- Lid of a motor controller's case on a drone's arm. It also has to cool the driver module inside. 360 a year.
- Datum: middle of the case's rim; x outward along the arm, z up from the rim.
- Case: 130 × 46 mm with 3.5 mm corners. M3 threads in its rim at x = −60 and x = 53, y = ±18.
- Driver: a potted block of 84 × 38 × 17 mm, bonded under the lid, its centre at x = 1. It takes 3.2 kW in hover.
- A motor drum 128 mm across spins about x = 132.
- Propeller blades sweep past 43 mm above the rim and blow air down on the lid.
- Dust and light rain.

The driver's heat has one short way out, through the lid into the rotor's wash. So the lid is solid 6061-T6, a good conductor, with a flat underside for the bond.

It is 9 mm thick. Ten grooves, 4 mm deep, run across it and leave a 5 mm base that spreads the heat. Their flanks add 3,680 mm² to a plan area of 5,980 mm², about 60 % more. Eight grooves are 3.5 mm wide and two 6.5 mm. They are open at both ends, so water and dust can leave, and a plain cutter mills them from above. The driver's temperature is still to be tested.

The outline matches the case, so the lid's end stays 3 mm from the spinning drum. The top edge at that end is bevelled by 6 mm. The four M3 heads sit in pockets 3.5 mm deep, below the surface.

The part in build123d (millimetres):

```python
"""Heat sink. The middle of the case's rim lies at x = -132, y = 0, z = 50 here."""

from collections import namedtuple
from build123d import *

PITCH = {3: 0.5, 4: 0.7, 5: 0.8, 6: 1, 8: 1.25, 10: 1.5}
CLEAR = {3: 3.4, 4: 4.5, 5: 5.5, 6: 6.6, 8: 9, 10: 10.5}
CASE_FROM = -197
CASE_TO = -67
CASE_W = 46
CASE_TOP = 50
CASE_CORNER = 3.5
LID_SCREWS = [(x, y) for x in (-192, -79) for y in (-18, 18)]
LID_TOP, LID_BEVEL, GROOVE_DEPTH = 59, 6, 4
LID_GROOVES = [(-184 + 8.5 * i, 3.5) for i in range(8)] + [(-113, 6.5), (-92, 6.5)]
LOW = (Align.CENTER, Align.CENTER, Align.MIN)
DOWN = (0, 0, -1)
Bore = namedtuple("Bore", "kind d at way depth lead", defaults=[0])


def facing(at, way):
    """A place whose z points along way."""
    return Plane(at, z_dir=way).location


def bore(holes):
    """Cuts these holes in the part that is being built."""
    for hole in holes:
        with Locations(facing(hole.at, hole.way)):
            Cylinder(hole.d / 2, hole.depth, align=LOW, mode=Mode.SUBTRACT)
            if hole.kind == "tap":
                Cylinder((hole.d - PITCH[hole.d]) / 2, hole.depth + 3 * PITCH[hole.d], align=LOW, mode=Mode.SUBTRACT)
            if hole.lead:
                Cone(hole.d / 2 + hole.lead, hole.d / 2, hole.lead, align=LOW, mode=Mode.SUBTRACT)


def block(x, y, z, mode=Mode.ADD):
    """A box between two values of each axis, in the part that is being built."""
    with Locations((sum(x) / 2, sum(y) / 2, sum(z) / 2)):
        Box(abs(x[1] - x[0]), abs(y[1] - y[0]), abs(z[1] - z[0]), mode=mode)


def both(half):
    return -half, half


def case_plan():
    with BuildSketch() as plan:
        with Locations(((CASE_FROM + CASE_TO) / 2, 0)):
            RectangleRounded(CASE_TO - CASE_FROM, CASE_W, CASE_CORNER)
    return plan.sketch


HEAT_SINK_HOLES = [*[Bore("flat", 6, (*at, LID_TOP), DOWN, 3.5) for at in LID_SCREWS], *[Bore("drill", CLEAR[3], (*at, LID_TOP), DOWN, LID_TOP - CASE_TOP) for at in LID_SCREWS]]

with BuildPart() as sink:
    extrude(case_plan().moved(Pos(0, 0, CASE_TOP)), LID_TOP - CASE_TOP)
    for x, width in LID_GROOVES:
        block((x - width / 2, x + width / 2), both(CASE_W), (LID_TOP - GROOVE_DEPTH, LID_TOP), Mode.SUBTRACT)
    split(bisect_by=Plane((CASE_TO - LID_BEVEL, 0, LID_TOP), z_dir=(1, 0, 1)), keep=Keep.BOTTOM)
    bore(HEAT_SINK_HOLES)

result = sink.part
```
